The upper end of a telescopic strut swings on an axle in a training machine. Design the hub that joins the strut's outer tube to that axle. 300 a year.

Datum: the axle's centre, midway between two plates.

- The plates hold the 20 mm axle. Their inner faces are 118 mm apart.
- The hub turns on two bought, self-lubricating flanged bushes, one pressed in from each end. They are 23 mm outside and 20 mm long, with flanges 30 mm across and 1.5 mm thick that run against the plates.
- The strut's outer tube is 50 mm square with a 2.5 mm wall. It comes up from below, centred, and is welded to the hub.
- The strut's inner post can rise to 34 mm below the datum and must not touch the hub.
- Load: 3.3 kN along the strut, swinging through up to 42° in a lift.
- Nobody greases it.

I turn the hub from a sawn slug of mild steel, which welds well to the tube.

It is 60 mm across, wider than the 50 mm tube. The tube's end is cut to a hollow that fits the hub, and its front and rear walls meet the round about 17 mm below the centre, where there is a proper corner to weld. On a 50 mm hub those walls would only touch as tangents. A radius of 30 mm also keeps 4 mm clear of the post.

The length is 118 - 2 × 1.5 - 1 = 114 mm, which leaves 1 mm of play in all between the plates. Each bush bears with 1,650 / (20 × 20) = 4 MPa.

Welding pulls the bore out of true. The 23 mm bore is therefore reamed right through in one pass afterwards, which puts both bushes in line. Chamfers of 1 mm break the outer edges. Both ends of the bore have a chamfer of 1.7 mm at 45°, because each bush has a radius of about 1 mm under its flange. On sharp ends the two flanges could stand off the hub by up to 2 mm together. That is more than the 1 mm of play, and the hub would not go between the plates. The chamfers also lead the bushes in. They open the bore to 23 + 2 × 1.7 = 26.4 mm, which leaves each 30 mm flange a seat 1.8 mm wide all round.

CAD program (FreeCAD, mm):

```python
"""Hub for the strut's outer tube. The origin is the brief's datum; Z runs along the axle."""

import FreeCAD as App
import Part
from FreeCAD import Vector

TUBE = 50
PLATE = 6
HALF = TUBE / 2
BUSH_SEAT = 23
BUSH_LIP = 1.5
BUSH_CHAMFER = 1.7  # clears the radius under the bush's flange
LEVER_X = 90
LEVER_EAR_GAP = 2 * (LEVER_X - HALF - PLATE)
TOP_BOSS_D = 60


def boss_length(gap):
    return gap - 2 * BUSH_LIP - 1


def circles(shape, radius):
    return [
        e
        for e in shape.Edges
        if isinstance(e.Curve, Part.Circle) and abs(e.Curve.Radius - radius) < 1e-6
    ]


d = TOP_BOSS_D
gap = LEVER_EAR_GAP
length = boss_length(gap)
base = Vector(0, 0, -length / 2)

boss = Part.makeCylinder(d / 2, length, base)
boss = boss.makeChamfer(1, circles(boss, d / 2))
boss = boss.cut(Part.makeCylinder(BUSH_SEAT / 2, length, base))
result = boss.makeChamfer(BUSH_CHAMFER, circles(boss, BUSH_SEAT / 2))  # the bore's two ends

Part.show(result)
```
